Please design the plate that closes a quadcopter's body from above; 100 a year. Datum: body centre, x forward, y left. All but the button is mirrored in y.

It rests on parts tapped M3, 40 mm above the bottom plate:
- spacers at (-34, 133), (72, 140), (184, 147), (283, 116), (150, 47), (-175, 75), (-175, 0)
- spars at y 74, x -59, 0, 59 and 227
- arms leaving at (244, 156), 57.5° from x, and (-178, 122), 135°. Each has screws 8.5, 28 and 47.5 inboard of that point, 20 either side of its axis.

A 16 mm push button stands at (-31, -100). The body's 3 mm side wall will follow your edge, outside the spacers, sealed by foam.

Worst case, an arm lifts 260 N, 418 out from its point. The two plates, 42 between centres, share that moment as a couple. Expect spray and detergent.

The arm's moment is 260 N x 418 mm = 109 N m, so the plate carries 2.6 kN in its own plane. Across the 50 mm of an arm's clamp, less two screw holes, 2 mm of sheet sees about 30 MPa. That suits 6061, laser-cut in one pass and anodised against detergent.

The outline is set by what lies below. Along the sides the edge runs about 8 outside the spacers' centres, which leaves room for the wall. At each arm it is cut square to the arm's axis, so that the seal there is straight. Nothing needs a roof between the two nose lobes, so a notch goes back to x = 145 and saves about 0.1 kg.

There are 45 screw holes of 3.4, enough play for M3 over so many separate parts, and one of 16.2 for the button. The spars' screws hold the sheet down inside the outline, where it could otherwise buckle.

The model, in build123d:

```python
"""Top plate."""

import functools
from build123d import *

M3_CLEAR = 3.4
UNDER, BOTTOM_T, GAP, TOP_T = 503, 2, 40, 2
DECK = UNDER + BOTTOM_T
ARM_Z = DECK + GAP / 2
TAIL_X, NOTCH_X, EAR = -183, 145, 29
SIDE_BOLTS = [(-34, 133), (72, 140), (184, 147)]
NOSE_BOLTS = [(283, 116), (150, 47)]
TAIL_BOLTS = [(-175, 75), (-175, 0), (-175, -75)]
BUTTON_AT, BUTTON_D = (-31, -100), 16
SPAR_Y, SPAR_PITCH, SPAR_NOSE = 74, 59, 227
SPAR_COLUMNS = (-SPAR_PITCH, 0, SPAR_PITCH, SPAR_NOSE)
SPAR_HEEL = -86
FRONT_ROOT, FRONT_ANGLE = (244, 156), 57.5
REAR_ROOT, REAR_ANGLE = (-178, 122), 135
CLAMP_BOLT_Y = 20
COLLAR_AT = -8.5
CLAMP_PITCH = 19.5
LEG_X = -21
TIE_SCREW_X = 21


def both(points):
    """Each point and its mirror image across the centre line."""
    return [(x, side * y) for x, y in points for side in (1, -1)]


def in_plan(place, x, y=0):
    p = (place * Pos(x, y)).position
    return p.X, p.Y


ARMS = [Location((root[0], side * root[1], ARM_Z), (0, 0, side * angle))
        for root, angle, side in ((FRONT_ROOT, FRONT_ANGLE, -1), (REAR_ROOT, REAR_ANGLE, 1),
                                  (FRONT_ROOT, FRONT_ANGLE, 1), (REAR_ROOT, REAR_ANGLE, -1))]
CLAMP_AT = [COLLAR_AT - k * CLAMP_PITCH for k in (1, 2)]
COLLAR_SCREWS, CLAMP_SCREWS = ([in_plan(arm, x, y) for arm in ARMS for x, y in both([(x, CLAMP_BOLT_Y) for x in places])]
                               for places in ([COLLAR_AT], CLAMP_AT))
SPACERS = both(SIDE_BOLTS + NOSE_BOLTS) + TAIL_BOLTS
SPAR_SEATS = (LEG_X - TIE_SCREW_X, LEG_X + TIE_SCREW_X)
SPAR_FEET = [x for x in (SPAR_HEEL, *SPAR_COLUMNS) if x not in SPAR_SEATS]
SPAR_SCREWS, TIE_SCREWS, COLUMN_SCREWS = (both([(x, SPAR_Y) for x in places]) for places in (SPAR_FEET, SPAR_SEATS, SPAR_COLUMNS))
PLATE_SCREWS = SPACERS + COLLAR_SCREWS + CLAMP_SCREWS
TOP_SCREWS = PLATE_SCREWS + COLUMN_SCREWS


def rounded(corners):
    """A polygon of (x, y) or (x, y, radius) corners."""
    with BuildSketch(mode=Mode.PRIVATE) as sketch:
        turn = sum(a[0] * b[1] - a[1] * b[0] for a, b in zip(corners, corners[1:] + corners[:1]))
        Polygon(*[c[:2] for c in (corners if turn > 0 else corners[::-1])], align=None)
        for x, y, *radius in corners:
            if radius:
                fillet(sketch.vertices().sort_by_distance((x, y, 0))[0], radius[0])
    return sketch.sketch


def symmetric(half):
    """The whole outline from its corners on the +y side."""
    return rounded(half + [(x, -y, *radius) for x, y, *radius in half[::-1]])


def bore(d, places, plane, depth):
    """Round holes (or bosses) from a plane along its normal."""
    with BuildSketch(plane, mode=Mode.PRIVATE) as sketch:
        with Locations(*places):
            Circle(d / 2)
    return Part() + [Solid.extrude(face, plane.z_dir * depth) for face in sketch.sketch.faces()]


def level(z):
    return Plane.XY.offset(z)


@functools.cache
def body_outline():
    front, rear = ARMS[2], ARMS[1]
    return symmetric([(TAIL_X, 86, 20), (*in_plan(rear, 0, EAR), 5), (*in_plan(rear, 0, -EAR), 5), (-146, 134, 15), (195, 156, 40),
                      (*in_plan(front, 0, EAR), 5), (*in_plan(front, 0, -55), 28), (297, 78, 18), (NOTCH_X, 50, 46)])


with BuildPart() as part:
    extrude(body_outline(), TOP_T)
    add(bore(M3_CLEAR, TOP_SCREWS, level(0), TOP_T), mode=Mode.SUBTRACT)
    add(bore(BUTTON_D + 0.2, [BUTTON_AT], level(0), TOP_T), mode=Mode.SUBTRACT)

result = part.part
```
